- Left main wall of a small tracked underwater cleaner; 12 a year.
- Datum: x rearward from midway between the track axles, z up from the floor, in mm.
- Drive unit at (−110, 32.6): 33 nose through the wall, four M4 on a 46 circle, 15° below and 45° above level. It must come out downward.
- Idler axle, 8 across, at (110, 32.6): moves 7 forward and 3 back, pulled by an M3 screw from the rear; 100 N.
- M5 screws: rollers (±42, 19.5), cross bars (±58, 21), nozzle pivot (−146, 20).
- The nozzle swings 10° each way; its 6 mm stop pin sits 20 ahead of the pivot.
- Deck rests at z 87, M3 at x −118 and −16; rear plate at z 68, M3 at x 100 and 124.
- Track strap: M3 at (−81, 79) and (−69, 79). Hose tie near (20, 75).
- Keep 10 above the floor.
- Sideways load at the pivot: 100 N, as a knock pushes the nozzle against one wall. Fresh water, 10 m.

Everything meets in one plane, so this is a flat plate: 6061, laser-cut and drilled. Thickness follows from the edges. At 6 mm, an M3 thread in the top edge keeps 1.5 mm of metal on each side, and the 3.4 mm bore for the idler's screw keeps 1.3 mm.

The drive's opening is a 33.3 mm slot that runs out through the bottom edge, so the unit drops out with the plate in place. That leaves a 16 mm leg in front to hold the nozzle's lug. The 100 N side load, 29 mm below the slot's top, bends it with 2.9 N m, or about 30 MPa.

An arc-shaped slot, 6.5 mm wide, stops the nozzle at both ends of its swing. The idler's slot is 8.3 mm high with 10 mm of travel. Screws into the drive, cross bars and pivot are countersunk on the track side, and those into the roller axles on the inside. The 134 × 20 mm window saves about 43 g.

The part in build123d (millimetres):

```python
"""Left inner plate, lying flat: x as in the brief, y is the brief's z, and z runs from the inside (0) to the track side (6)."""

import math
from dataclasses import dataclass
from build123d import *

LEFT, RIGHT = -1, 1  # the cleaner's two sides; the nozzle leads toward -x
SIDES = (LEFT, RIGHT)
SOUTH = (0, -1, 0)
UP = (0, 0, 1)
DOWN = (0, 0, -1)
COARSE = {3: 0.5, 4: 0.7, 5: 0.8, 6: 1, 10: 1.5}
CLEARANCE = {3: 3.4, 4: 4.5, 5: 5.5, 6: 6.6, 8: 9}
PITCH = 10
PULLEY_TEETH = 18
BELT_TEETH = 62
BELT_BACK, BELT_LAND, BELT_TOOTH = 4, 1, 2.5  # outside and inside the pitch line; tooth height
PITCH_R = PULLEY_TEETH * PITCH / (2 * math.pi)
AXLE_X, AXLE_Z = (BELT_TEETH - PULLEY_TEETH) * PITCH / 4, PITCH_R + BELT_BACK
ROLLER_D = 24
ROLLER_X = 42
ROLLER_Z = BELT_BACK + BELT_LAND + BELT_TOOTH + ROLLER_D / 2
JOURNAL_SLOT = 8.3
SLACKEN, TAKE_UP = 7, 3  # the idler's travel each way; a belt is set to 100 N, at which 9 N bends its top run 5 mm
PLATE = 6
SHEET = 3
PLATE_X, PLATE_LOW, PLATE_TOP, NOSE_Z = 143, 10, 68, 26
WINDOW_L, WINDOW_H, WINDOW_Z = 134, 20, 40
DECK_FRONT = -132
DECK_REAR = -2
DECK_Z = 90
DECK_SCREW_X = (-118, -16)
MEMBER_X = 58
MEMBER_Z = 21
STRAP_X = -75
STRAP_HOLE_Z = 11
STRAP_HOLES = 12
REAR_FRONT = 92
TONGUE_W = 22
REAR_SCREW_X = (100, 124)
TONGUE_X = REAR_FRONT + TONGUE_W / 2
TIE_X, TIE_Z, TIE_TAB_W, TIE_TAB_TOP, TIE_HOLE = 20, 75, 16, 82, 6
POD_BOLTS = 46
POD_SCREW_ANGLES = (-15, 45)
CAP_NOSE_D = 33
PILOT_HOLE = CAP_NOSE_D + 0.3
PIVOT_X = -146
PIVOT_Z = 20
FLOAT_ANGLE = 10
LUG_X = -176
LUG_TOP = 29.5
STOP_ARM = 20
STOP_SHOULDER = 6
STOP_PLAY = 0.25


@dataclass(frozen=True)
class Hole:
    """Drilled d across from at, along a direction, to depth at full diameter."""

    at: tuple
    along: tuple
    d: float
    depth: float
    through: bool = True
    tap: float = 0
    pitch: float = 0
    tap_depth: float = 0
    sink: float = 0
    ream: bool = False


def clear(at, along, m, depth):
    return Hole(at, along, CLEARANCE[m], depth)


def sunk(at, along, m, depth):
    """For a countersunk screw ISO 10642."""
    return Hole(at, along, CLEARANCE[m], depth, sink=round(2.24 * m + 0.1, 1))


def tapped(at, along, m, depth, through=False, pitch=None):
    pitch = pitch or COARSE[m]
    return Hole(at, along, round(m - pitch, 1), depth if through else depth + 1.6 * pitch, through, m, pitch, depth)


def round_points(diameter, count, start=0):
    turns = [math.radians(start + 360 * k / count) for k in range(count)]
    return [(diameter / 2 * math.cos(t), diameter / 2 * math.sin(t)) for t in turns]


def pairs(diameter, *angles):
    """Points on a circle at these angles above the level, on both sides."""
    return [(s * x, y) for angle in angles for x, y in round_points(diameter, 1, angle) for s in SIDES]


def half_section(outside, bore=()):
    """The section of a turned piece from its (diameter, z) rows, both in rising z."""
    inside = bore or [(0, outside[0][1]), (0, outside[-1][1])]
    with BuildSketch(Plane.XZ) as section:
        Polygon(*[(d / 2, z) for d, z in [*outside, *inside[::-1]]], align=None)
    return section.sketch


def drill(holes):
    for h in holes:
        rows = [(h.sink, 0), (h.d, (h.sink - h.d) / 2)] if h.sink else [(h.tap, 0), (h.tap, h.tap_depth)] if h.tap else [(h.d, 0)]
        if not (h.tap and h.through):
            rows += [(h.d, h.tap_depth)] * bool(h.tap) + [(h.d, h.depth)]
        point = 0 if h.through else 0.3 * h.d
        with BuildPart(mode=Mode.PRIVATE) as cutter:
            revolve(half_section(rows, [(0, 0), (0, h.depth + point)]), Axis.Z)
        with Locations(Plane(h.at, z_dir=h.along)):
            add(cutter.part, mode=Mode.SUBTRACT)


def bend(before, here, after, r):
    """Start, middle and end of the arc that rounds a corner."""
    here = Vector(here)
    back, on = (Vector(before) - here).normalized(), (Vector(after) - here).normalized()
    half = math.radians(back.get_angle(on)) / 2
    return here + back * (r / math.tan(half)), here + (back + on).normalized() * (r / math.sin(half) - r), here + on * (r / math.tan(half))


def join_up(start, arcs):
    for arc in arcs:
        if (arc[0] - start).length > 1e-6:
            Line(start, arc[0])
        if (arc[2] - arc[0]).length > 1e-6:
            ThreePointArc(*arc)
        start = arc[2]


def outline(points, z=0):
    """A flat face through (x, y, corner radius) points, at height z."""
    arcs = [bend(points[k - 1][:2], (x, y), points[(k + 1) % len(points)][:2], r) for k, (x, y, r) in enumerate(points)]
    with BuildSketch(Plane.XY.offset(z)) as face:
        with BuildLine():
            join_up(arcs[-1][2], arcs)
        make_face()
    return face.sketch


POD_SCREWS = pairs(POD_BOLTS, *POD_SCREW_ANGLES)


def plate_faces(side):
    """z of the face toward the outside, z of the other, and the way from the first to the second."""
    return (PLATE, 0, DOWN) if side == LEFT else (0, PLATE, UP)


def side_plate_blank(side, inner):
    top = DECK_Z - SHEET
    boat = [(-PLATE_X, NOSE_Z, 4), (-75, PLATE_LOW, 30), (100, PLATE_LOW, 30), (PLATE_X, NOSE_Z, 4), (PLATE_X, PLATE_TOP, 12), (-PLATE_X, PLATE_TOP, 12)]
    tab = [(TIE_X + TIE_TAB_W / 2, PLATE_TOP, 2), (TIE_X + TIE_TAB_W / 2, TIE_TAB_TOP, 4), (TIE_X - TIE_TAB_W / 2, TIE_TAB_TOP, 4), (TIE_X - TIE_TAB_W / 2, PLATE_TOP, 2)]
    wall = [(LUG_X, PLATE_LOW, 6), (PLATE_X - 10, PLATE_LOW, 4), (PLATE_X, PLATE_LOW + 10, 4), (PLATE_X, PLATE_TOP, 8), *tab, (DECK_REAR, PLATE_TOP, 2), (DECK_REAR, top, 1), (DECK_FRONT, top, 1), (DECK_FRONT, PLATE_TOP - 6, 4), (-PLATE_X, PLATE_TOP - 16, 6), (-PLATE_X, LUG_TOP, 0.5), (LUG_X, LUG_TOP, 6)]
    with BuildSketch() as blank:
        add(outline(wall if inner else boat))
        with Locations((0, WINDOW_Z)):
            RectangleRounded(WINDOW_L, WINDOW_H, 6, mode=Mode.SUBTRACT)
        with Locations((-side * (AXLE_X + (TAKE_UP - SLACKEN) / 2), AXLE_Z)):
            SlotCenterToCenter(SLACKEN + TAKE_UP, JOURNAL_SLOT, mode=Mode.SUBTRACT)
        if inner:
            with Locations((side * AXLE_X, 0)):
                SlotCenterToCenter(2 * AXLE_Z, PILOT_HOLE, rotation=90, mode=Mode.SUBTRACT)  # the pod goes in from below
            swing = FLOAT_ANGLE - math.degrees(STOP_PLAY / STOP_ARM)
            with Locations((PIVOT_X, PIVOT_Z)):
                SlotArc(Edge.make_circle(STOP_ARM, start_angle=180 - swing, end_angle=180 + swing), STOP_SHOULDER + 2 * STOP_PLAY, mode=Mode.SUBTRACT)  # limits the nozzle's float
            with Locations((TIE_X, TIE_Z)):
                Circle(TIE_HOLE / 2, mode=Mode.SUBTRACT)
    return blank.sketch


def side_plate_holes(side, inner):
    out, back, inward = plate_faces(side)
    outward = (0, 0, -inward[2])
    holes = [clear((-side * PLATE_X, AXLE_Z, PLATE / 2), (side, 0, 0), 3, PLATE_X - AXLE_X - TAKE_UP)]  # jack screw
    if not inner:
        holes += [sunk((x, ROLLER_Z, out), inward, 5, PLATE) for x in (-ROLLER_X, ROLLER_X)]
        return holes + [tapped((x, PLATE_TOP, PLATE / 2), SOUTH, 3, 9) for x in (STRAP_X, TONGUE_X)]
    holes += [sunk((x, ROLLER_Z, back), outward, 5, PLATE) for x in (-ROLLER_X, ROLLER_X)]
    holes += [sunk((x, MEMBER_Z, out), inward, 5, PLATE) for x in (-MEMBER_X, MEMBER_X)]
    holes += [sunk((side * AXLE_X + x, AXLE_Z + y, out), inward, 4, PLATE) for x, y in POD_SCREWS]
    holes += [sunk((PIVOT_X, PIVOT_Z, out), inward, 5, PLATE)]
    holes += [tapped((STRAP_X + k * STRAP_HOLES / 2, PLATE_TOP + STRAP_HOLE_Z, out), inward, 3, PLATE, True) for k in (-1, 1)]
    holes += [tapped((x, DECK_Z - SHEET, PLATE / 2), SOUTH, 3, 9) for x in DECK_SCREW_X]
    return holes + [tapped((x, PLATE_TOP, PLATE / 2), SOUTH, 3, 9) for x in REAR_SCREW_X]


side = LEFT
inner = True

with BuildPart() as plate:
    extrude(side_plate_blank(side, inner), PLATE, UP)
    drill(side_plate_holes(side, inner))

result = plate.part
```
